On a slurry pump's 20 mm shaft, two seals for 25 mm sit on a replaceable sleeve: a lip seal, 30 to 37 above the impeller's hub, and the rubber bellows of a face seal, over the first 14. The sleeve fills the 38.75 between that hub and a bearing's inner ring, and a nut clamps the stack with about 20 kN. An O-ring of 2 mm cord in the shaft, 20.8 across when fitted, seals under it, 7 above the hub. Shaft and sleeve are lowered together through the lip seal, and the bellows is then pushed on from below. Speed is 2,850 r/min, with oil inside and grit below; 60 a year.

The lip rubs at 3.7 m/s and any grit that gets in will score its track. So the sleeve is 420 stainless, hardened to 54 HRC and ground on the 25 mm outside.

The lower end goes through both seals first. It tapers to 22.5 over 3 mm, the usual lead-in for a 25 mm lip, so neither lip nor bellows is cut. Its end face keeps 80 mm², of which 73 bear, as the 6 mm keyway in the impeller's bore runs out under it. There 20 kN presses with 275 MPa, which hardened steel carries easily.

The upper end has to ride over the shaft's O-ring. The 20.1 bore opens there at 20 degrees over 1.5 mm to 21.2, wider than the ring's 20.8, and a 2 mm radius leads into the bore. Once home, the cord is squeezed under plain bore.

It is turned and reamed from bar, hardened, then ground in the bore as well, so that the track runs true to the bore. The 0.1 of play on the shaft can still set it 0.05 off centre; that is a run-out of 0.1, which a rubber lip follows at this speed.

CAD program (CadQuery, mm):

```python
"""Seal sleeve."""

import math
import cadquery as cq

BEARING_BORE = 20
TAPER_W = 15.25
CUP_W = 12
LEAD_IN = 20
SLEEVE_LEAD = 1.5
LEAD_ROUND = 2
PUMP_SEAT_Z = 105
OIL_SEAL = (25, 40)
SLEEVE_NOSE, SLEEVE_NOSE_L = 22.5, 3  # the lead-in for that seal's lip, DIN 3760
IMPELLER_HUB = (46, 35, 63)


def half_section(points):
    """The outline (r, z) of a turned piece, to be revolved about z."""
    return cq.Workplane("XZ").polyline(points).close()


def tube_profile(outside, inside, length, edge=0.3):
    return [(inside / 2, 0), (outside / 2 - edge, 0), (outside / 2, edge), (outside / 2, length - edge), (outside / 2 - edge, length), (inside / 2, length)]


def flare(length):
    """How much wider a side an O-ring's lead-in is at its mouth."""
    return length * math.tan(math.radians(LEAD_IN))


def circles_at(part, d, *heights):
    """The round edges of this diameter at these heights."""
    return part.edges("%CIRCLE").filter(lambda edge: abs(2 * edge.radius() - d) < 0.01 and any(abs(edge.Center().z - z) < 0.01 for z in heights))


CONE_FOOT = PUMP_SEAT_Z + CUP_W - TAPER_W
SLEEVE_TUBE = tube_profile(OIL_SEAL[0], BEARING_BORE + 0.1, CONE_FOOT - IMPELLER_HUB[2])
SEAL_SLEEVE = [SLEEVE_TUBE[0], (SLEEVE_NOSE / 2, 0), (OIL_SEAL[0] / 2, SLEEVE_NOSE_L), *SLEEVE_TUBE[3:]]

*outside, (bore, length) = SEAL_SLEEVE
mouth = bore + flare(SLEEVE_LEAD)
# the lip seal's hardened and ground track; its top goes over the shaft's O-ring, its nose through both seals
sleeve = half_section([*outside, (mouth, length), (bore, length - SLEEVE_LEAD)]).revolve(360, (0, 0, 0), (0, 1, 0))
sleeve = circles_at(sleeve, 2 * bore, length - SLEEVE_LEAD).fillet(LEAD_ROUND)

result = sleeve
```
